- Insulating body of a backplane header: holds contacts, guides a receptacle.
- Datum: backplane face, header centre; heights run toward the card.
- Contacts: 7 x 19 places at 2.00 mm, five rows filled, pushed in from the board side. Each is 0.40 mm thick, its flat along the 19. Shoulder 1.10 wide, from 0.10 to 0.95 high; shank 0.80 wide up to 3.00, with barbs 0.86 and, nearer the board, 0.90 wide; post 0.50 wide up to 8.2.
- Each must resist 4.9 N toward the board.
- Receptacle: guides 11.8 mm apart, stop at 2.9 to 3.0. It arrives up to 1 mm off across the rows and must be centred before the post tips.
- A press tool reaches the shanks' ends from the card side.
- Like modules every 38 mm; their side walls run 0.4 mm past the floor at one end, 0.4 mm short at the other.
- Room: 17 wide, 15 high.
- -55 to +125 °C, UL 94 V-0, no soldering.
- 500,000 a year.

With 133 small cavities in one insulating body, this is an injection moulding. PBT with 30% glass, V-0 grade, covers the temperatures, and no soldering heat calls for more.

Each cavity is a cross. The 0.6 x 0.55 mm middle lets the post through untouched. A slot 0.38 mm wide and 0.8 mm long grips the shank's edges and gives the barbs 0.03 and 0.05 mm a side to bite. A pocket backs the shoulder. All of it opens toward the board, so the mould pulls straight; the slot has no draft, so its grip is even.

The floor is 37.9 mm long, with open ends, because end walls would take room from the last columns. The walls are shifted 0.4 mm to lap with the neighbours.

Ribs on the walls guide the receptacle. Their 45° ends catch it 1.27 mm off centre, and it is centred 4.0 mm before the post tips. Between the rows, ribs seat on the board; ejector seats are sunk 0.3 mm below them.

The model, in CadQuery:

```python
"""Housing, board side up: z runs from the wall rims, at 0, to the backplane face, at 13.45."""

import math

import cadquery as cq

PITCH = 2.0
COLUMNS = 19
ROWS = 7                    # z, a to e, f
LOADED_ROWS = 5             # a to e; the ground rows stay empty
LENGTH = 37.9               # modules stack at 38
WIDTH = 15.4
HEIGHT = 13.45              # from the wall rims to the ribs that seat on the backplane
FLOOR = 2.95                # from the backplane to the face that stops the receptacle
DRAFT = 0.5
WALL = 0.95                 # at its root
NEST, NEST_BEVEL = 0.4, 0.3  # the walls stand out at one end and back at the other
GUIDE_GAP, GUIDE_W = 11.8, 0.7  # the guide ribs centre the receptacle
RIM_LAND, LEAD_IN = 0.45, 1.4
RECESS_H, RECESS_DEPTH, RECESS_RIB, RECESS_R = 2.65, 0.25, 0.7, 0.2
RECESS_SPANS = (1, 3)       # columns to a recess, on the left and on the right wall
CHANNEL_W, CHANNEL_DEPTH = 1.2, 0.3
EJECTOR_D, EJECTOR_PITCH, EJECTORS = 1.1, 2 * PITCH, 9
FLUTE_W, FLUTE_DEPTH = 1.2, 0.2
POCKET_W, POCKET_L, POCKET_DRAFT = 0.55, 1.25, 1  # at its floor
POCKET_DEPTH = 0.65         # its floor backs the pin's shoulder
PASSAGE_L = 0.6             # as wide as the pocket, so that the gilded post goes through untouched
SLOT_W, SLOT_L, SLOT_ENTRY = 0.38, 0.8, 0.1  # its two ends grip the shank's edges and hold the pin upright
FLOOR_Z = HEIGHT - FLOOR
FLUTE_Z = FLOOR_Z + FLUTE_DEPTH
CHANNEL_Z = HEIGHT - CHANNEL_DEPTH
SEAT_Z = CHANNEL_Z - POCKET_DEPTH
LAST_COLUMN = (COLUMNS - 1) * PITCH / 2


def contact_cavity():
    """A pocket for the pin's shoulder, a passage for its post, and across that a slot, with a funnel, for its shank."""
    seat = cq.Workplane("XY", origin=(0, 0, SEAT_Z))
    flare = 2 * POCKET_DEPTH * math.tan(math.radians(POCKET_DRAFT))
    pocket = (
        seat.rect(POCKET_W, POCKET_L)
        .workplane(offset=POCKET_DEPTH)
        .rect(POCKET_W + flare, POCKET_L + flare)
        .loft(ruled=True)
    )
    passage = (
        cq.Workplane("XY", origin=(0, 0, SEAT_Z))
        .rect(POCKET_W, PASSAGE_L)
        .extrude(FLUTE_Z - SEAT_Z, taper=DRAFT)
    )
    slot = (
        cq.Workplane("XY", origin=(0, 0, SEAT_Z))
        .rect(SLOT_W, SLOT_L)
        .extrude(FLUTE_Z - SEAT_Z)
    )
    funnel = (
        cq.Workplane("XY", origin=(0, 0, SEAT_Z - SLOT_ENTRY))
        .rect(SLOT_W, SLOT_L)
        .workplane(offset=SLOT_ENTRY)
        .rect(SLOT_W + SLOT_ENTRY, SLOT_L + SLOT_ENTRY)
        .loft(ruled=True)
    )
    return pocket.union(passage).union(slot).union(funnel)


end, side = LENGTH / 2, WIDTH / 2
inner, toe = side - WALL, side - RIM_LAND
cavity = contact_cavity()

# Half of the floor, with ends that nest in the next module
housing = (
    cq.Workplane("XY", origin=(0, 0, FLOOR_Z))
    .polyline([(0, -end), (inner - NEST_BEVEL, -end), (inner, -end - NEST), (side, -end - NEST),
               (side, end - NEST), (inner, end - NEST), (inner - NEST_BEVEL, end), (0, end)])
    .close()
    .extrude(FLOOR)
)

# Mating side: a shallow flute a row
flute = (
    cq.Workplane("XZ")
    .polyline([(-FLUTE_W / 2, FLOOR_Z), (FLUTE_W / 2, FLOOR_Z),
               (FLUTE_W / 2 - FLUTE_DEPTH, FLUTE_Z), (-FLUTE_W / 2 + FLUTE_DEPTH, FLUTE_Z)])
    .close()
    .extrude(LENGTH, both=True)
)
housing = housing.cut(
    cq.Workplane("XY").rarray(PITCH, PITCH, ROWS, 1).eachpoint(lambda loc: flute.val().moved(loc))
)

# Wall, with its guide ribs and their lead-in
wall = (
    cq.Workplane("XY", origin=(side - WALL / 2, -NEST, FLOOR_Z))
    .rect(WALL, LENGTH)
    .extrude(-FLOOR_Z, taper=DRAFT)
)
guides = (
    cq.Workplane("XY", origin=((GUIDE_GAP / 2 + toe) / 2, 0, FLUTE_Z))
    .rarray(PITCH, PITCH, 1, COLUMNS - 1)
    .rect(toe - GUIDE_GAP / 2, GUIDE_W)
    .extrude(-FLUTE_Z, taper=DRAFT)
)
lead_in = (
    cq.Workplane("XZ")
    .polyline([(0, 0), (toe, 0), (toe - LEAD_IN, LEAD_IN), (0, LEAD_IN)])
    .close()
    .extrude(LENGTH, both=True)
)
housing = housing.union(wall).union(guides).cut(lead_in).mirror("YZ", union=True)

# Board side: a channel a row between stand-off ribs, and ejector seats in the two outer ribs
channels = (
    cq.Workplane("XY", origin=(0, 0, HEIGHT))
    .rarray(PITCH, PITCH, ROWS, 1)
    .rect(CHANNEL_W, 2 * LENGTH)
    .extrude(-CHANNEL_DEPTH)
)
ejector_seats = (
    cq.Workplane("XY", origin=(0, PITCH / 2, HEIGHT))
    .rarray(LOADED_ROWS * PITCH, EJECTOR_PITCH, 2, EJECTORS)
    .circle(EJECTOR_D / 2)
    .extrude(-CHANNEL_DEPTH)
)
housing = housing.cut(channels).cut(ejector_seats)

# Recesses along the board edge of both walls
for x, span in zip((-side, side), RECESS_SPANS):
    recess = (
        cq.Workplane("XY", origin=(0, 0, HEIGHT))
        .sketch()
        .rect(2 * RECESS_DEPTH, span * PITCH - RECESS_RIB)
        .vertices()
        .fillet(RECESS_R)
        .finalize()
        .extrude(-RECESS_H, taper=DRAFT)
    )
    housing = housing.cut(
        cq.Workplane("XY")
        .pushPoints([(x, (first + span // 2) * PITCH - LAST_COLUMN) for first in range(0, COLUMNS, span)])
        .eachpoint(lambda loc: recess.val().moved(loc))
    )

housing = housing.cut(
    cq.Workplane("XY").rarray(PITCH, PITCH, ROWS, COLUMNS).eachpoint(lambda loc: cavity.val().moved(loc))
)

result = housing
```
